Design the folding blade of a two-bladed lifting rotor that turns anticlockwise, seen from above. The blade's pivot, the datum, lies 36 mm from the rotor axis. A steel bush, 12 mm in both outside diameter and length, is pressed into it, between flat washers of 22 mm. Toward the hub the root may reach 15 mm from the pivot, where stops meet its sides when it folds. The tip may reach 430 mm, to keep clear of an antenna on the arm, which stands at the blade's height, 473 mm from the rotor axis at its nearest.

Two blades together lift 135 N at 2,750 rpm and 265 N at 3,800 rpm, where each pulls on its pivot with 2,850 N. They fly in rain and in wind of 15 m/s, which makes them flap once a turn, from -20 to 50 °C. 400 a year, matched in weight.

A twisted aerofoil in equal copies calls for a mould, and 400 a year repay it. PA6-GF30 gives stiffness with toughness against knocks. Both edges have a narrow land, 1 mm over most of the span, for the mould's parting.

The blade reaches 408 mm. Its pitch falls from about 20° at 80 mm to 11° at 318 mm, since the outer part moves faster, and the tip bends down. Thickness falls from 12 mm at the root to 2.2 mm, without a step that would notch the neck.

A solid root would sink and hold voids. A horseshoe groove in each face leaves a 4 mm web round the eye, and slots 2.4 mm wide run along the pull under the neck. The groove stays open toward the blade, where full height resists flapping. Across the eye about 185 mm² remain: 2,850 N gives a mean of 15 MPa. The peak at the bore is higher, and fatigue with moist nylon must be tested.

The model, in CadQuery:

```python
"""Blade CCW."""

import math
import cadquery as cq

DRAFT = math.tan(math.radians(1))
POST_D = 10
ROOT_R = 15
ROOT_T = 12
ROOT_NECK = 20
ROOT_LAND, EDGE_SHARE, ROOT_FADE = 5.6, 0.02, 24
BLADE_BUSH = (POST_D, 12, ROOT_T)
BLADE = [(ROOT_NECK, ROOT_R, 0, -ROOT_R, 0, ROOT_T, ROOT_LAND, 0), (32, 19, 2.5, -18.5, -2.3, 9.6, 3.8, 0.3),
         (46, 27, 8.5, -29, -9.5, 6.8, 2.2, 1.2), (62, 32, 11, -38, -14, 5.4, 1.4, 2.4), (80, 35, 12, -40, -15, 4.6, 1, 3), (105, 36, 12, -38, -14, 4.3, 1, 3.2),
         (150, 34, 11, -34, -10.5, 4.2, 1, 3.2), (205, 30, 9.5, -29, -6.5, 3.8, 1, 2.8), (260, 25, 8.5, -25, -3, 3.3, 1, 2.3),
         (318, 20, 7, -22, -1, 2.8, 1, 1.8), (364, 15, 6, -19, 0, 2.4, 1, 1.3), (387, 12, 4.5, -18, -0.5, 2.2, 1, 1),
         (399, 10, 3, -18, -5, 2.2, 1, 1.2), (408, 7, 0, -18, -13.5, 2.2, 1, 1.5)]
ROOT_WEB, ROOT_GROOVE, ROOT_BRIDGE, ROOT_SLOT = 4, (9.4, 11), 160, 2.4  # the bridge is the angle that the groove leaves out
ROOT_SLOTS = ((7, -9.5, 46, 0), (11, -3.2, 49, 4), (11, 2.7, 55, 6.5), (7, 9.3, 60, 7), (41, 19.5, 22, 12))  # x, y, length, angle


def aerofoil(x, lead_y, lead_z, trail_y, trail_z, thick, land, camber):
    """One station of the blade, with a narrow land at each edge for the mould's parting. Near the root it fills out to the root's own section, so that no step notches the neck."""
    blunt = max(0, 1 - (x - ROOT_NECK) / ROOT_FADE) ** 2
    shape = ((EDGE_SHARE, 0.25), (0.06, 0.5), (0.16, 0.84), (0.32, 1), (0.55, 0.86), (0.8, 0.46), (1 - EDGE_SHARE, 0.05))
    rises = [(0, 0), *[(u, full + blunt * (1 - full)) for u, full in shape], (1, 0)]
    upper, lower = ([cq.Vector(x, lead_y + (trail_y - lead_y) * u, lead_z + (trail_z - lead_z) * u + camber * 4 * u * (1 - u) + s * (land + (thick - land) * full) / 2)
                     for u, full in rises] for s in (1, -1))
    skins = [cq.Edge.makeSpline(skin[1:-1], parameters=[u ** 0.8 for u, _ in shape]) for skin in (upper, lower)]
    lead, trail = (cq.Wire.makePolygon([upper[near], upper[end], lower[end], lower[near]]).Edges() for near, end in ((1, 0), (-2, -1)))
    return cq.Wire.assembleEdges([skins[0], *trail, skins[1], *lead])


def blade_form():
    top, land, bevel = ROOT_T / 2, ROOT_LAND / 2, 2 * ROOT_R * EDGE_SHARE
    rim = [(ROOT_R - bevel, top), (ROOT_R, land), (ROOT_R, -land), (ROOT_R - bevel, -top)]
    neck = cq.Workplane("YZ").polyline([*rim, *[(-y, -z) for y, z in rim]]).close().extrude(ROOT_NECK)
    root = cq.Workplane("YZ").polyline([(0, top), *rim, (0, -top)]).close().revolve(180, (0, 0), (0, 1))
    wing = cq.Workplane(obj=cq.Solid.makeLoft([aerofoil(*station) for station in BLADE]))
    bush = cq.Workplane("XY").circle(BLADE_BUSH[1] / 2).extrude(ROOT_T / 2, both=True)
    return neck.union(root).union(wing).cut(bush)


def root_groove():
    """A horseshoe round the bush, in the upper or the lower face. It is open toward the blade, where the root keeps its full height against the flapping."""
    (inner, outer), floor, mouth = ROOT_GROOVE, ROOT_WEB / 2, ROOT_T / 2 + 1
    c, s = math.cos(math.radians(ROOT_BRIDGE / 2)), math.sin(math.radians(ROOT_BRIDGE / 2))
    return (
        cq.Workplane("XY", origin=(0, 0, -mouth))
        .moveTo(outer * c, outer * s)
        .threePointArc((-outer, 0), (outer * c, -outer * s))
        .tangentArcPoint((inner * c, -inner * s), relative=False)
        .threePointArc((-inner, 0), (inner * c, inner * s))
        .tangentArcPoint((outer * c, outer * s), relative=False)
        .close()
        .extrude(mouth - floor, taper=math.degrees(math.atan(DRAFT)))
        .faces(">Z").edges().fillet(0.6)
    )


def neck_slots(form):
    """Fanned under the neck, along the blade's pull, up to an even skin."""
    bottom, top = -16, 12
    width = ROOT_SLOT - 1.2 * DRAFT * bottom
    slots = cq.Workplane("XY")
    for x, y, length, angle in ROOT_SLOTS:
        slots = slots.add(
            cq.Workplane("XY", origin=(length / 2, 0, bottom))
            .slot2D(length + width, width)
            .extrude(top - bottom, taper=math.degrees(math.atan(0.6 * DRAFT)))
            .rotate((0, 0, 0), (0, 0, 1), angle)
            .translate((x, y, 0))
        )
    return slots.combine().intersect(form.translate((0, 0, 0.5 - ROOT_WEB)))


def make_blade_ccw():
    """Origin on its pivot."""
    # The blades of a rotor are weighed and paired within 0.2 g
    form = blade_form()
    groove = root_groove()
    return form.cut(groove).cut(groove.mirror("XY")).cut(neck_slots(form))


result = make_blade_ccw()
```
